Design the main plate of a tilting carrier; a slewing ring on its glass side holds the turning pad frame. Datum: the ring's axis, x sideways, z up.

- Ring: 300 mm bore, 357 mm outside. Twelve M10 screws on a 330 mm circle, the first at 15°, reach 11.5 mm past its face. Two 8 mm dowels at 0° and 180°.
- Welded to the other side: two tilt lugs, x 106.5 to 131.5 and z 43 to 107; two cheeks, x 206 to 218 and z -125 to 100; a shelf to x ±138, z -180 to -170; a 5 mm web to x ±206, z -86.5 to -81.5; and a 10 mm stiffening ring round the opening, 400 mm across, z -74 to 148. It covers four screw holes and both dowel holes, and has 5 mm deep pockets there, where tap and reamer run out.
- Two stop bolts touch that side at x ±176, z 172.
- A 70 mm rotary union and its hoses pass through the middle. Fixed blocks swing through at x 62 to 102, z 28 to 110.

Loads: 1.9 kN m at the ring, 21 kN a lug, 15 kN a cheek. The ring needs a flat seat. 40 a year.

Everything on the carrier meets in this one plane, so it is a flat plate, laser-cut from 15 mm S355. Welding the lugs and cheeks will warp it. The ring's seat, 364 mm across and 1.5 mm deep, is therefore faced afterwards, and threads and dowel holes are made then too. Four M8 threads, 326 x 284 mm apart, clamp the carrier for that cut. Under the seat 13.5 mm remain, enough for the screws' 11.5 mm.

The opening has two shapes. Up to z 34 it is a 294 mm bore, just inside the ring. A full circle would reach x 126 at the lugs' height and take the metal from behind them. Above z 34 it therefore narrows to 213 mm, flush with the lugs' inner faces, and ends at z 119, clear of the blocks.

The outline is 436 mm wide. It runs up to z 186 to meet the stop bolts, and leaves 4 mm beside the shelf for its weld.

The part in CadQuery (millimetres):

```python
"""Carrier plate. The origin is on the ring's axis, in the plate's glass-side face: X sideways, Y up (the brief's z), Z away from the glass."""

import math
import cadquery as cq

SEAT_SINK = 1.5
CARRIER_SEAT = 364
INNER_PCD = 330
DOWEL_SEAT = 7.97
INNER_ANGLES = [15 + 30 * k for k in range(12)]
INNER_DOWELS = (0, 180)
CARRIER_T, CARRIER_BORE, CARRIER_TOP, WINDOW_TOP, WINDOW_STEP = 15, 294, 186, 119, 34
CARRIER_X = 218
CHEEK_TOP = 100
CHEEK_FOOT = -125
FIXTURE_HOLES = (326, 284)  # four M8 threads clamp the carrier while its seat is faced, and bolts shut the lower two
SHELF_T = 10
SHELF_X = 138
SHELF_Z = -170
CARRIER_FOOT = SHELF_Z - SHELF_T
BUSH_FLANGE_T = 4
BLOCK_X = 82
BLOCK_W = 40
LUG_X = BLOCK_X + BLOCK_W / 2 + 0.5 + BUSH_FLANGE_T
HALF_W, SIDE_T = 198, 5
INSIDE = HALF_W - SIDE_T


def polar(r, angle):
    return r * math.cos(math.radians(angle)), r * math.sin(math.radians(angle))


def mirrored(half):
    """A closed outline from its right half."""
    return half + [(-x, y) for x, y in reversed(half)]


plate = (
    cq.Workplane("XY")
    .polyline(mirrored([(SHELF_X + 4, CARRIER_FOOT), (CARRIER_X, CHEEK_FOOT - 3), (CARRIER_X, CHEEK_TOP + 5), (INSIDE, CARRIER_TOP)]))
    .close()
    .extrude(CARRIER_T)
    .edges("|Z")
    .fillet(5)
)

step_x = math.sqrt((CARRIER_BORE / 2) ** 2 - WINDOW_STEP**2)
window = (
    cq.Workplane("XY")
    .moveTo(LUG_X, WINDOW_TOP)
    .lineTo(-LUG_X, WINDOW_TOP)
    .lineTo(-LUG_X, WINDOW_STEP)
    .lineTo(-step_x, WINDOW_STEP)
    .threePointArc((0, -CARRIER_BORE / 2), (step_x, WINDOW_STEP))
    .lineTo(LUG_X, WINDOW_STEP)
    .close()
    .extrude(CARRIER_T)
    .edges("|Z")
    .fillet(6)
)

holes = (
    cq.Workplane("XY")
    .pushPoints([polar(INNER_PCD / 2, a) for a in INNER_ANGLES])
    .circle(10 / 2)
    .extrude(CARRIER_T)
    .pushPoints([polar(INNER_PCD / 2, a) for a in INNER_DOWELS])
    .circle(DOWEL_SEAT / 2)
    .extrude(CARRIER_T)
    .rarray(*FIXTURE_HOLES, 2, 2)
    .circle(8 / 2)
    .extrude(CARRIER_T)
)

seat = cq.Workplane("XY").circle(CARRIER_SEAT / 2).extrude(SEAT_SINK)

result = plate.cut(window).cut(holes).cut(seat)
```
